On an exercise bike, a chain case runs forward to a small sprocket on the flywheel's hub. A removable inner cover closes its inner side up to the hub's centre; this part closes the rest, from there to the fork leg. Take the hub's centre as datum, with x forward along the case. The hub's turning sleeve is 52 mm across. It enters from the rear and may be set up to 6 mm further forward, square to the leg. The leg's surface crosses 85 mm from the datum, on a line whose normal points 22.8° above x. The outer cover's inner edges lie 80 above and 62 below the datum, and close in by 0.14 mm per mm forward. No opening may exceed 10 mm. Sweat drips here. 3,000 a year.

Nothing loads this part but a stray hand, so a flat plate will do. I laser cut it from 3 mm 6061 aluminium, weld its front edge to the fork leg and coat it with the frame. As a fixed piece it needs no screws in the narrow space beside the wheel.

The hub comes in from the rear, so the opening is a slot, open at the back and 57 wide. That leaves 2.5 mm below the sleeve. Above it the plate's rear edge meets the slot in its round end, and with the hub at the datum the gap there is at least 4.5. The slot's round end is centred 6 mm ahead of the datum, so the same 2.5 remains when the hub is set fully forward. With the hub at the datum the gap ahead is 8.5, still under 10.

The rear edge starts 1 mm ahead of the hub's centre, clear of the inner cover. Top and bottom follow the outer cover with about 0.7 mm to spare, so that the cover slips over.

CAD program (CadQuery, mm):

```python
"""Nip plate. The origin is on the crank axle, 477 mm behind the hub's centre and 9.1 above it.

x runs forward along the case, y up, and z = 0 is the face toward the wheel.
"""

import math
import cadquery as cq


def sin(a): return math.sin(math.radians(a))


def cos(a): return math.cos(math.radians(a))


LEAN = 18
WALL = 3
TUBE = (132, 50, 12, 40)
HEAD_P = 637
FORK_Y = 52
CENTRES = 477.09
AXLE_DROP = 49
CHAIN_TAKE_UP = 6
CLUTCH_D = 52
GUARD_IN = 34
GUARD_TILT = 4.8
GUARD_L = 587
GUARD_R = (139, 58)
GUARD_GAP = 2.5
FORK_P = HEAD_P
AXLE_X = math.sqrt(CENTRES ** 2 - AXLE_DROP ** 2)
AXLE_P = AXLE_X * cos(LEAN) - AXLE_DROP * sin(LEAN)


def flank_radius(length, width, tail, flat):
    return ((length - width / 2 - flat - tail) ** 2 + width ** 2 / 4 - tail ** 2) / (width - 2 * tail)


def fork_flank(y):
    """How far ahead of the flywheel's axle a fork leg's tail has grown to reach y."""
    r = flank_radius(*TUBE)
    return FORK_P - AXLE_P - TUBE[1] / 2 - TUBE[3] - math.sqrt(r ** 2 - (r - TUBE[1] / 2 + abs(y - FORK_Y)) ** 2)


def egg(rear, front):
    """The outline round two circles on the x axis, each given as (x, radius)."""
    (x0, r0), (x1, r1) = rear, front
    a = math.degrees(math.asin((r0 - r1) / (x1 - x0)))
    return (
        cq.Workplane("XY")
        .moveTo(x0 + r0 * sin(a), r0 * cos(a))
        .threePointArc((x0 - r0, 0), (x0 + r0 * sin(a), -r0 * cos(a)))
        .lineTo(x1 + r1 * sin(a), -r1 * cos(a))
        .threePointArc((x1 + r1, 0), (x1 + r1 * sin(a), r1 * cos(a)))
        .close()
    )


def guard_outline(inset): return egg((0, GUARD_R[0] - inset), (GUARD_L, GUARD_R[1] - inset))


# The flywheel's axle in the guard's frame
hub_x = AXLE_X * cos(GUARD_TILT) + AXLE_DROP * sin(GUARD_TILT)
hub_y = AXLE_X * sin(GUARD_TILT) - AXLE_DROP * cos(GUARD_TILT)
angle = LEAN + GUARD_TILT
hub = cq.Plane(origin=(hub_x, hub_y, 0), xDir=(cos(angle), sin(angle), 0), normal=(0, 0, 1))

ahead = (
    cq.Workplane("XY")
    .moveTo((hub_x + 1 + 700) / 2, 0)
    .rect(700 - (hub_x + 1), 200)
    .extrude(WALL)
)

flank = fork_flank(GUARD_IN + WALL)
fork = cq.Workplane(hub).moveTo((flank + 300) / 2, 0).rect(300 - flank, 400).extrude(WALL)

clutch_w = CLUTCH_D + 2 * GUARD_GAP
clutch = cq.Workplane(hub).center(CHAIN_TAKE_UP - 20, 0).slot2D(40 + clutch_w, clutch_w).extrude(WALL)

result = guard_outline(WALL + 0.8).extrude(WALL).intersect(ahead).cut(fork).cut(clutch)
```
